Rock is crushed against this plate with up to 600 kN and can lift it with 130. Design it to be changed with a 500 kg hoist.

It stands on a ledge against a flat upright bed, 920 high and 680 wide between side walls. A 10 mm fillet weld runs round the bed's sides and along the ledge. A level key, 36 x 200 with round ends, stands 8 out of the bed at mid-height and mid-width.

Side liners press the plate to the bed along both edges. They bear 32 off the bed, on everything more than 300 from the middle. The opposing plate has twelve teeth at pitch 53, with a gap on the centreline. Your face may stand up to 100 off the bed.

Wear is worst at the bottom. Our foundry doesn't pour manganese steel. 60 a year.

Since wear gathers at the bottom, the plate is alike at both ends and can be turned over. Each end has an M16 hole for a lifting eye.

It is sand-cast in 42CrMo4, milled, hardened to 45 HRC and ground on the back. This won't work-harden as manganese steel does, and it is less tough.

Eleven teeth, 25 high at pitch 53, put a tooth on the centreline, opposite the other plate's gap. The plate is 95 thick over the teeth. Twenty-four pockets, 20 deep in the back, save about 30 kg and leave less to grind. The mass is about 340 kg.

Side lips, 32 thick, take the liners' pressure, so no bolt pierces the face. The keyway is 36.5 wide and 8.4 deep. If the key had to hold the whole lift, its straight 164 mm would press with 130 000 / (164 × 8) = 99 MPa. Bevels of up to 16 on the back edges clear the welds, so the plate seats flat.

The model, in CadQuery:

```python
"""Fixed jaw plate. Alike at both ends, so that it can be turned over; the cheek plates bear on its side lips.

It is drawn lying on its back: the origin is the middle of the back, y runs along its height and z points away from the bed."""

from math import radians, tan
import cadquery as cq

DRAFT = 1.2
STOCK = 5
CAST_R = 6
PITCH = {8: 1.25, 12: 1.75, 16: 2, 20: 2.5, 24: 3, 42: 4.5}
TAPPED = {8: 14, 12: 22, 16: 30}  # depth of thread under a screw
WALL_IN = 340
WELD_LEG = 10
WELD_ROOM = 6
KEY_W = 36
KEY_L = 200
KEY_IN_HUB = 8.4
FEED_W = 600
PLATE_T, TOOTH_H, TOOTH_PITCH, TOOTH_LAND, TEETH = 95, 25, 53, 11, 11
PLATE_PARTING = 24
FIXED_L, FIXED_W, FIXED_LIP_W, FIXED_LIP_T = 920, 592, 674, 32
FIXED_LIP_R = 3
BACK_POCKET, BACK_POCKET_H, BACK_POCKET_PITCH, BACK_POCKETS, BACK_QUARTERS = (100, 96), 20, (130, 140), (2, 3), (300, 480)
EYE_BOLT_D = 16
EYE_BOLT_Z = 42
KEYWAY_W = KEY_W + 0.5
FIXED_KEYWAY = (KEY_L + KEYWAY_W - KEY_W, KEYWAY_W)
LINER_BEVEL = WELD_LEG + WELD_ROOM
SIDES = (1, -1)


def slope(run, angle):
    return run * tan(radians(angle))


def weld_relief(corner, ways, leg=WELD_LEG):
    """What is milled off an edge that lies in a welded corner; ways are the signs of the two ways out of that corner."""
    (u, v), (a, b), size = corner, ways, leg + WELD_ROOM + STOCK
    return [(u - a * STOCK, v - b * STOCK), (u + a * size, v - b * STOCK), (u - a * STOCK, v + b * size)]


def toothed_section():
    """The jaw plate across its teeth; its dressed back lies on y = 0."""
    root, face = PLATE_T - TOOTH_H, FIXED_LIP_T + STOCK
    half = [
        (FIXED_LIP_W / 2 - slope(PLATE_PARTING, DRAFT), 0),
        (FIXED_LIP_W / 2, PLATE_PARTING),
        (FIXED_LIP_W / 2 - slope(face - PLATE_PARTING, DRAFT), face),
        (FIXED_W / 2, face),
        (FIXED_W / 2 - slope(root - face, DRAFT), root),
    ]
    foot, tip = (TOOTH_PITCH - TOOTH_LAND) / 2, TOOTH_LAND / 2
    teeth = [
        (((TEETH - 1) / 2 - k) * TOOTH_PITCH + x, y)
        for k in range(TEETH)
        for x, y in ((foot, root), (tip, PLATE_T), (-tip, PLATE_T), (-foot, root))
    ]
    half += [corner for corner in teeth if corner[0] > 0]
    points = half + [(-x, y) for x, y in reversed(half)]

    toothed = TEETH * TOOTH_PITCH / 2
    right_lip = cq.selectors.BoxSelector((toothed, FIXED_LIP_T, -1), (FIXED_LIP_W, PLATE_T, 1))
    left_lip = cq.selectors.BoxSelector((-FIXED_LIP_W, FIXED_LIP_T, -1), (-toothed, PLATE_T, 1))
    tooth_corners = cq.selectors.BoxSelector((-toothed, root - 1, -1), (toothed, PLATE_T + 1, 1))
    return (
        cq.Sketch()
        .polygon(points + points[:1])
        .vertices(right_lip + left_lip)
        .fillet(FIXED_LIP_R)
        .reset()
        .vertices(tooth_corners)
        .fillet(CAST_R)
        .reset()
    )


def cast_pocket(length, width, depth, corner, angle):
    """The room of a pocket that opens at z = 0, through the stock of that face."""
    return (
        cq.Workplane("XY", origin=(0, 0, -STOCK))
        .placeSketch(cq.Sketch().rect(length, width).vertices().fillet(corner))
        .extrude(depth + STOCK, taper=angle)
        .faces(">Z")
        .edges()
        .fillet(corner / 2)
    )


# its bevel clears the weld on top of the ledge
part = (
    cq.Workplane("XZ")
    .placeSketch(toothed_section())
    .extrude(FIXED_L / 2, both=True)
    .faces("<Z")
    .edges("|X")
    .chamfer(LINER_BEVEL)
)

# pockets in the back
pocket = cast_pocket(*BACK_POCKET, BACK_POCKET_H, 20, 15).val()
quarters = [(x * BACK_QUARTERS[0] / 2, y * BACK_QUARTERS[1] / 2) for x in SIDES for y in SIDES]
for center in quarters:
    pockets = (
        cq.Workplane("XY", origin=(*center, 0))
        .rarray(*BACK_POCKET_PITCH, *BACK_POCKETS)
        .eachpoint(lambda at: pocket.moved(at), useLocalCoordinates=True)
    )
    part = part.cut(pockets)

# What is milled off both lips: the seat for the cheek plate, and a bevel that clears the weld between the walls
root, edge = FEED_W / 2 - FIXED_LIP_R, WALL_IN + STOCK
seat = (
    cq.Workplane("XY")
    .box(edge - root, 2 * FIXED_L, PLATE_T - FIXED_LIP_T, centered=(False, True, False))
    .edges("|Y and <X and <Z")
    .fillet(FIXED_LIP_R)
    .translate((root, 0, FIXED_LIP_T))
)
part = part.cut(seat).cut(seat.mirror("YZ"))
for s in SIDES:
    bevel = weld_relief((0, s * WALL_IN), (1, -s))
    part = part.cut(cq.Workplane("ZX").polyline(bevel).close().extrude(FIXED_L, both=True))

# What is milled off the lips' ends to clear the welds between ledge and side walls
for s in SIDES:
    for end in SIDES:
        corner = weld_relief((s * WALL_IN, end * FIXED_L / 2), (-s, -end))
        part = part.cut(cq.Workplane("XY").polyline(corner).close().extrude(PLATE_T, both=True))

# tapped holes for the eye bolts
pitch, depth = PITCH[EYE_BOLT_D], TAPPED[EYE_BOLT_D]
for end_face in (">Y", "<Y"):
    part = (
        part.faces(end_face)
        .workplane(origin=(0, 0, EYE_BOLT_Z))
        .cboreHole(round(EYE_BOLT_D - pitch, 1), EYE_BOLT_D, depth, depth + 3 * pitch)
    )

# the wall's key centres it, and takes what friction leaves of the rock's lift of up to 130 kN
part = part.cut(cq.Workplane("XY").slot2D(*FIXED_KEYWAY).extrude(KEY_IN_HUB))

result = part
```
